- Carries the left driven wheel and its gear motor on a small indoor robot, and lets the wheel follow the floor. 2,000 a year.
- Frame in mm: x outward from the robot's middle, y rearward, z up from the floor.
- Pivot: along x at y −70, z 45; two flanged bushes, 10 outside, flange seats at x 92.5 and 129.5. Swing: wheel 5.5° down, 1.5° up.
- Wheel axle: M6 stud at y 0, z 65, collar seated at x 129.5. Tyre's middle: x 149.
- Motor: 36 across, face at x 126.5, axis y −37, z 54.5; pilot 22, four M3 on a 28 circle, at 45°. Its pinion meshes with a gear on the wheel.
- Spring: pushes up with 41 N at x 111, y −100, z 57, on a press-in seat for an 8.7 hole.
- A nut below, at x 111, y −84, needs a socket from above.
- Fixed steel: below z 35 and beyond x 133. It is notched for the motor, which dips to z 33.3 with the wheel down: from y −49 to −25, inboard of x 127, the steel lies below z 32.
- Tyre load: 38 N upward when driving straight; 29 N upward with 16 N sideways at the floor in a turn.

The gears need a constant centre distance while the wheel moves, so motor and axle share one plate. I make the arm from 3 mm DC01 sheet, laser-cut and bent into a channel that opens downward. Its two sides are 37 mm apart over their outer faces and carry the bushes; those holes are drilled and reamed in line after bending.

The outer side runs on rearward as a flat cheek, with the motor's pilot hole and the axle's 6.2 mm hole. In a turn the tyre's loads twist it with 29 × 21 + 16 × 65 = 1,650 N·mm. Beside the pilot hole about 10 mm of plate is left: 3 × 1,650 / (10.3 × 3²) = 53 MPa in shear, which this soft steel takes; the motor's face, screwed over the hole, shares it.

The web, with its underside at z 57, takes the spring's seat 30 mm ahead of the pivot. A 13 mm hole beside it lets a socket reach the nut below. The channel stops at z 37, clear of the steel under it.

The part in CadQuery (millimetres):

```python
"""Left swing arm."""

import math
import cadquery as cq

SIDES = (1, -1)  # both ways from the motor's axis, for its four screws
GAP = 0.2
CLEAR = {2.9: 3.6, 3: 3.4, 3.5: 4, 4: 4.5, 5: 5.5, 8: 8.4}
THICK_SHEET = 3
BEND_R = 2
AXLE_Y = 0
WHEEL_D = 130
AXLE_Z = WHEEL_D / 2
MODULE = 1
WHEEL_TEETH = 55
PINION_TEETH = 22
MOTOR_Z = 54.5
MOTOR_PCD = 28
MOTOR_PILOT = 22
MOTOR_Y = AXLE_Y - math.sqrt((MODULE * (WHEEL_TEETH + PINION_TEETH) / 2) ** 2 - (AXLE_Z - MOTOR_Z) ** 2)
PIVOT_Y, PIVOT_Z, PIVOT_BUSH = -70, 45, (8, 10, 5.5, 15, 1)  # each drive hangs on a sprung swing arm, and keeps its grip at a sill; the bush: bore, outside, long, flange and its thickness
SWING_WIDE = 37
SWING_FROM = -108
SWING_TO = -61
SWING_FOOT = 37
SWING_WEB = 57
SOCKET_ACCESS = 13
SWING_CHEEK = [(-25, 40), (6, 57), (9, 61), (9, 68), (6, 71.5), (-50, 71.5), (-57, 64), (-57, 53.5), (SWING_TO, 53.5)]  # the arm's outer side runs on, and carries motor and axle
SPRING_X = 111
SPRING_Y = -100
SPRING_SEAT = (6, 8.7, 8)
BRACKET_X = 133
SWING_STUD = (SPRING_X, -84)
AXLE_COLLAR = 2.5
AXLE_HOLE = 6.2


def bent_block(wide, high, radius):
    """A block as long as the folded sheet, standing on its foot, with its two upper bends rounded."""
    return (
        cq.Workplane("XY", origin=((SWING_IN + SWING_OUT) / 2, SWING_FROM, SWING_FOOT))
        .box(wide, SWING_TO - SWING_FROM, high, centered=(True, False, False))
        .edges("|Y and >Z")
        .fillet(radius)
    )


SWING_OUT = BRACKET_X - AXLE_COLLAR - PIVOT_BUSH[4]
SWING_IN = SWING_OUT - SWING_WIDE
MOTOR_X = SWING_OUT - THICK_SHEET
MOTOR_HOLES = [(MOTOR_Y + a * MOTOR_PCD / 8 ** 0.5, MOTOR_Z + b * MOTOR_PCD / 8 ** 0.5) for a in SIDES for b in SIDES]

t = THICK_SHEET

# the folded channel
channel = bent_block(SWING_WIDE, SWING_WEB + t - SWING_FOOT, BEND_R + t).cut(
    bent_block(SWING_WIDE - 2 * t, SWING_WEB - SWING_FOOT, BEND_R)
)

# the cheek, with its holes for axle, motor and screws
cheek = (
    cq.Workplane("YZ", origin=(MOTOR_X, 0, 0))
    .polyline([(SWING_TO, SWING_FOOT), *SWING_CHEEK])
    .close()
    .extrude(t)
    .cut(cq.Workplane("YZ", origin=(MOTOR_X, AXLE_Y, AXLE_Z)).circle(AXLE_HOLE / 2).extrude(t))
    .cut(cq.Workplane("YZ", origin=(MOTOR_X, MOTOR_Y, MOTOR_Z)).circle((MOTOR_PILOT + GAP) / 2).extrude(t))
    .cut(cq.Workplane("YZ", origin=(MOTOR_X, 0, 0)).pushPoints(MOTOR_HOLES).circle(CLEAR[3] / 2).extrude(t))
)

# the web's holes for spring and socket, and the pivot's through both sides
web_holes = (
    cq.Workplane("XY", origin=(0, 0, SWING_WEB))
    .pushPoints([(SPRING_X, SPRING_Y)])
    .circle(SPRING_SEAT[1] / 2)
    .pushPoints([SWING_STUD])
    .circle(SOCKET_ACCESS / 2)
    .extrude(t)
)
pivot = cq.Workplane("YZ", origin=(SWING_IN, PIVOT_Y, PIVOT_Z)).circle(PIVOT_BUSH[1] / 2).extrude(SWING_WIDE)

result = channel.union(cheek).cut(web_holes).cut(pivot)
```
